- Keeps stones and branches away from the outer face of a crawler's drive sprocket.
- Datum: sprocket axis; x aft, z up.
- It continues the track frame's outer wall, 15.9 mm thick, which ends at x = −365 from z = −470 to +200. Below z = −285 that wall is a separate roller guard. Three M16 screws enter a splice plate behind it at (−335, −320), (−320, −375) and (−305, −430).
- A turning hub, 600 mm across, passes through its plane. The frame swings 1.5° each way about a pivot 585 mm ahead of the axis.
- Room: the shoes' inner faces pass 480 to 533 mm below the axis ahead of it, and turn about 460 mm from it behind.
- 8 are needed a year.

This is a wall that goes on past the end of the frame, so I cut it from the same 15.9 mm S355 plate. It butts flush against the wall and is welded to the upper 485 mm of the joint. Below that the three screws tie it to the roller guard.

The swing decides the opening. At 585 mm from the pivot, 1.5° moves the guard 15 mm against the hub. A cut-out of 640 mm leaves 20 mm all round, so 5 mm remain at the end of the swing.

The plate stops 45 mm behind the axis. The cut-out is therefore open at the back, and mud can fall out. The lowest corner under the sprocket is 455 mm below the axis, inside the path of the shoes. Three 17.5 mm holes take the splice's M16 screws.

The model, in build123d:

```python
"""Sprocket guard, drawn with x aft and y up (the brief's z); the sprocket's axis is at (1855, 605)."""

import math
from build123d import *

T16 = 15.88
CLEAR = {10: 11, 12: 13.5, 16: 17.5, 20: 22, 24: 25}
SPROCKET = (1855, 605)
FRAME_END = 1490
GUARD_TOP = 805
GUARD_Z = 135
SHROUD_R = 315
SPLICE_BOLTS = [(1520, 285), (1535, 230), (1550, 175)]


def outline(*corners):
    """A face through its corners (x, y); a third number rounds that corner."""
    runs = []
    for before, here, after in zip(corners[-1:] + corners[:-1], corners, corners[1:] + corners[:1]):
        p = Vector(*here[:2])
        if len(here) < 3 or not here[2]:
            runs.append([p])
            continue
        u, v = (Vector(*before[:2]) - p).normalized(), (Vector(*after[:2]) - p).normalized()
        half = math.acos(u.dot(v)) / 2
        leg = here[2] / math.tan(half)
        runs.append([p + u * leg, p + (u + v).normalized() * (here[2] / math.sin(half) - here[2]), p + v * leg])
    edges = []
    for run, following in zip(runs, runs[1:] + runs[:1]):
        if len(run) == 3:
            edges.append(Edge.make_three_point_arc(*run))
        if (run[-1] - following[0]).length > 1e-6:
            edges.append(Edge.make_line(run[-1], following[0]))
    face = Face(Wire(edges))
    return face if face.normal_at().Z > 0 else -face


def plate(t, shape, holes=None, windows=()):
    """A flat plate on z = 0; holes are {diameter: places}."""
    with BuildPart() as flat:
        with BuildSketch():
            add(shape)
            for window in windows:
                add(window, mode=Mode.SUBTRACT)
            for d, spots in (holes or {}).items():
                with Locations(*spots):
                    Circle(d / 2, mode=Mode.SUBTRACT)
        extrude(amount=t, dir=(0, 0, 1))
    return flat.part


shape = outline((FRAME_END, GUARD_Z), (1700, 150), (1900, 220), (1900, 960), (1660, 940), (FRAME_END, GUARD_TOP))

result = plate(T16, shape, {2 * SHROUD_R + 10: [SPROCKET], CLEAR[16]: SPLICE_BOLTS})
```
